Please design the upright of a 196 kN hand-worked shop press. Two uprights tie the top beam to an adjustable table. Measure from the floor and from the upright's outer face.

- Table: hangs on a loose 22.2 mm pin through the upright, front to back, 20.5 mm in from the outer face. Its axis is 81 mm up at the lowest of seven places, 130 mm apart. The pin is moved by hand.
- Beam: two members 102.4 mm apart, one in front and one behind, each held by two M16 bolts 22.5 mm in, at 1,422.7 and 1,467.7 mm. The beam's top is at 1,496 mm.
- Foot and braces: M10 bolts through the outer face, 21 mm either side of the middle, at 25 and 283 mm.
- A sliding carriage wraps the upright, with 103.6 mm front to back and 52 mm inwards.

The pull is 98 kN, half at each end of the pin. The shop is damp. We need 6,000 a year.

The pin and the beam both load the front and back of the upright, so a channel with its flanges pointing inwards puts metal exactly there. It is 101.6 mm deep, which leaves room for paint between the beam members, and is sawn to 1,496 mm and drilled in a jig.

The flanges are 7.9 mm thick and parallel, so that the M16 nuts sit flat inside. The web is 4.8 mm thick; it carries part of the pull and takes the M10 bolts.

Pin holes are 24 mm, which gives 1.8 mm of play for moving the pin by hand after coating. At a pin hole about 800 mm² remains, so the mean stress is 98 kN / 800 = 122 MPa. Bending comes on top, as the pull is off the section's centre. The pin presses on each flange with 49 kN / (22.2 x 7.9) = 279 MPa. That would crush S235, so the post is S355, powder coated.

The model, in build123d:

```python
"""Post."""

from build123d import *

HEIGHT = 1496
POST_X = 303
CHANNEL_H, TOE_R = 101.6, 2.8  # a channel's section is: width, web, flange at its root, flange at its toe, root radius
POST_WEB = 4.8
POST_FLANGE = 7.9
POST_SECTION = (47.6, POST_WEB, POST_FLANGE, POST_FLANGE, 6)  # parallel flanges, on which the nuts sit flat
BEAM_Z = HEIGHT - CHANNEL_H / 2
HOLE_X, HOLE_D, HOLE_Z, HOLE_PITCH, HOLES = 282.5, 24, 82, 130, 7
M16_HOLE = 17.5
M10_HOLE = 11
BEAM_BOLT_X, BEAM_BOLT_Z = 280.5, 22.5  # heads and nuts clear the root radii
BEAM_HOLES = [(x, z) for x in (-BEAM_BOLT_X, BEAM_BOLT_X) for z in (-BEAM_BOLT_Z, BEAM_BOLT_Z)]
FOOT_BOLT_Y = 21
FOOT_BOLT_Z = 25
BRACE_Z = 283


def channel(width, web, root, toe, root_r):
    """Back on the x axis, flanges towards +y."""
    half = CHANNEL_H / 2
    with BuildSketch() as section:
        Rectangle(CHANNEL_H, width, align=(Align.CENTER, Align.MIN))
        Polygon((root - half, web), (half - root, web), (half - toe, width), (toe - half, width), align=None, mode=Mode.SUBTRACT)
        fillet(section.vertices().group_by(Axis.Y)[1], root_r)
        fillet(section.vertices().group_by(Axis.Y)[-1].sort_by(Axis.X)[1:3], TOE_R)
    return section.sketch


PIN_HOLES = [(POST_X - HOLE_X, HOLE_Z + k * HOLE_PITCH) for k in range(HOLES)]
TOP_HOLES = [(POST_X - x, BEAM_Z + z) for x, z in BEAM_HOLES if x > 0]
WEB_HOLES = [(y, z) for z in (FOOT_BOLT_Z, BRACE_Z) for y in (-FOOT_BOLT_Y, FOOT_BOLT_Y)]

with BuildPart() as post:
    extrude(channel(*POST_SECTION), HEIGHT)
    with BuildSketch(Plane.YZ):
        for d, places in ((HOLE_D, PIN_HOLES), (M16_HOLE, TOP_HOLES)):
            with Locations(places):
                Circle(d / 2)
    extrude(amount=CHANNEL_H, both=True, mode=Mode.SUBTRACT)
    with BuildSketch(Plane.XZ), Locations(WEB_HOLES):
        Circle(M10_HOLE / 2)
    extrude(amount=-POST_WEB, mode=Mode.SUBTRACT)

result = post.part
```
